Rear lid of a small camera head that tilts inside a yoke. Datum: the pitch axis, z forward along the lens.

- The shell's rear edge lies at z = −12.1. It measures 29.8 × 31.2 mm, with sides bulged to a 58 mm radius and 8.2 mm corners. Its wall is 1.2 mm, and the two sides on the pitch axis are flat inside, 27.1 mm apart.
- Four screw posts, 2.8 mm across at their ends, stand at x = ±9.7, y = ±11.1. Use 1.4 × 5 tapping screws, heads 2.7 × 1.16.
- The head tilts right past a fixed face 20.5 mm from the pitch axis.
- A cable inside comes to z = −11.4.
- IP40, and screw heads must not stand out.
- It comes off to reach the sensor board.
- 20,000 a year.

The swing past the yoke shapes this lid. It is 3 mm deep, so its back lies at z = −15.1. With a sharp edge it would sweep √(15.1² + 14.9²) = 21.2 mm and strike the face at 20.5. A 2.8 mm radius round the edge brings the sweep to 20.05 mm and leaves about 0.4.

It is moulded in PA6-GF30, with a 1.2 mm back, and parts on its seating face, so no slides are needed.

A lip 0.9 mm high and 0.9 thick enters the shell with 0.1 mm of play a side. It centres the lid and covers the joint against dust. It is cut away round the four posts.

The screws sit in 3.1 mm counterbores, 1.7 mm deep. That hides the 1.16 mm heads, even where the rounded edge cuts into the counterbore. Below each head 1.3 mm of plastic remains, so 3.7 mm of the screw holds in its post.

The model, in FreeCAD:

```python
"""Head back."""

import math

import FreeCAD as App
import Part
from FreeCAD import Vector

DRAFT = 0.7
FIT = 0.05  # half the lip's play a side
FAR = 80
LIP_W = 0.9
LIP_H = 0.9
CUP_END = 7.3
SCREW_FLOOR = 1.3
TAP_HOLE = 1.6
PITCH_SEAT = 22
HEAD_H, HEAD_W, HEAD_CROWN_R, HEAD_CORNER_R = 29.8, 31.2, 58, 8.2
HEAD_REAR = -12.1
HEAD_WALL = 1.2
BACK_H, BACK_R = 3, 2.8
HEAD_SCREWS, HEAD_SCREW_SEAT = (19.4, 22.2), 1.3


def tan(angle):
    return math.tan(math.radians(angle))


def four_ways(points):
    """A quarter of an outline, counter-clockwise from the x axis, mirrored into the whole."""
    half = points + [(-x, y) for x, y in points[::-1]]
    return half + [(-x, -y) for x, y in half]


def drafted(inset, start, end, angle=DRAFT):
    """A prism that has the head's outline, drawn in by inset, at z = start and narrows toward z = end."""
    narrowing = abs(end - start) * tan(angle)
    return Part.makeLoft([head_outline(start, inset), head_outline(end, inset + narrowing)], True, True)


def pin(diameter, start, end, angle=DRAFT):
    """A round boss or core that narrows from z = start toward z = end."""
    way = Vector(0, 0, 1 if end > start else -1)
    height = abs(end - start)
    return Part.makeCone(diameter / 2, diameter / 2 - height * tan(angle), height, Vector(0, 0, start), way)


ROTOR_FACE = PITCH_SEAT - CUP_END


def head_outline(z, inset=0):
    """Four crowned sides and the round corners tangent to them, at height z."""
    ax, ay = HEAD_CROWN_R - HEAD_H / 2, HEAD_CROWN_R - HEAD_W / 2
    span = math.hypot(ax, ay)
    rise = math.sqrt((HEAD_CROWN_R - HEAD_CORNER_R) ** 2 - (span / 2) ** 2)
    cx = -ax / 2 + rise * ay / span
    cy = -ay / 2 + rise * ax / span

    # directions of the tangent points at the two ends of a corner
    low = math.degrees(math.atan2(cy, cx + ax))
    high = math.degrees(math.atan2(cy + ay, cx))
    crown, corner = HEAD_CROWN_R - inset, HEAD_CORNER_R - inset
    arcs = [
        (crown, -ax, 0, -low, low),
        (corner, cx, cy, low, high),
        (crown, 0, -ay, high, 180 - high),
        (corner, -cx, cy, 180 - high, 180 - low),
        (crown, ax, 0, 180 - low, 180 + low),
        (corner, -cx, -cy, 180 + low, 180 + high),
        (crown, 0, ay, 180 + high, 360 - high),
        (corner, cx, -cy, 360 - high, 360 - low),
    ]
    return Part.Wire([Part.makeCircle(r, Vector(x, y, z), Vector(0, 0, 1), a, b) for r, x, y, a, b in arcs])


def head_inside(inset, start, end, angle=0):
    """The shell's inside, drawn in by inset; its two sides on the pitch axis are flat."""
    wide = head_flat(HEAD_REAR) - inset
    narrow = wide - abs(end - start) * tan(angle)
    section = [(-wide, start), (wide, start), (narrow, end), (-narrow, end), (-wide, start)]
    flats = Part.Face(Part.makePolygon([Vector(-FAR / 2, y, z) for y, z in section])).extrude(Vector(FAR, 0, 0))
    return drafted(HEAD_WALL + inset, start, end, angle).common(flats)


def head_flat(z):
    return ROTOR_FACE - SCREW_FLOOR - z * tan(DRAFT)


def head_screw_places():
    return [Vector(x * HEAD_SCREWS[0] / 2, y * HEAD_SCREWS[1] / 2, 0) for x, y in four_ways([(1, 1)])]


def clear_of_posts(shape, post):
    return shape.cut([post.translated(place) for place in head_screw_places()])


def head_back_room():
    top, floor = HEAD_REAR + LIP_H, HEAD_REAR - BACK_H + HEAD_WALL
    room = head_inside(2 * FIT + LIP_W, top, floor, 3)
    post = pin(2 * (3.2 + (top - floor) * tan(3)), floor, top, 3)
    return clear_of_posts(room, post)


back = HEAD_REAR - BACK_H
part = drafted(0, HEAD_REAR, back)
part = part.makeFillet(BACK_R, [e for e in part.Edges if e.CenterOfMass.z < back + 0.01])

lip = head_inside(2 * FIT, HEAD_REAR, HEAD_REAR + LIP_H)
lip = clear_of_posts(lip, Part.makeCylinder(2.3, LIP_H, Vector(0, 0, HEAD_REAR)))
part = part.fuse(lip).removeSplitter()
part = part.cut(head_back_room())

for place in head_screw_places():
    part = part.cut(pin(3.1, back, HEAD_REAR - HEAD_SCREW_SEAT).translated(place))
    part = part.cut(Part.makeCylinder(TAP_HOLE / 2, FAR, place - Vector(0, 0, FAR / 2)))

result = part.removeSplitter()
Part.show(result)
```
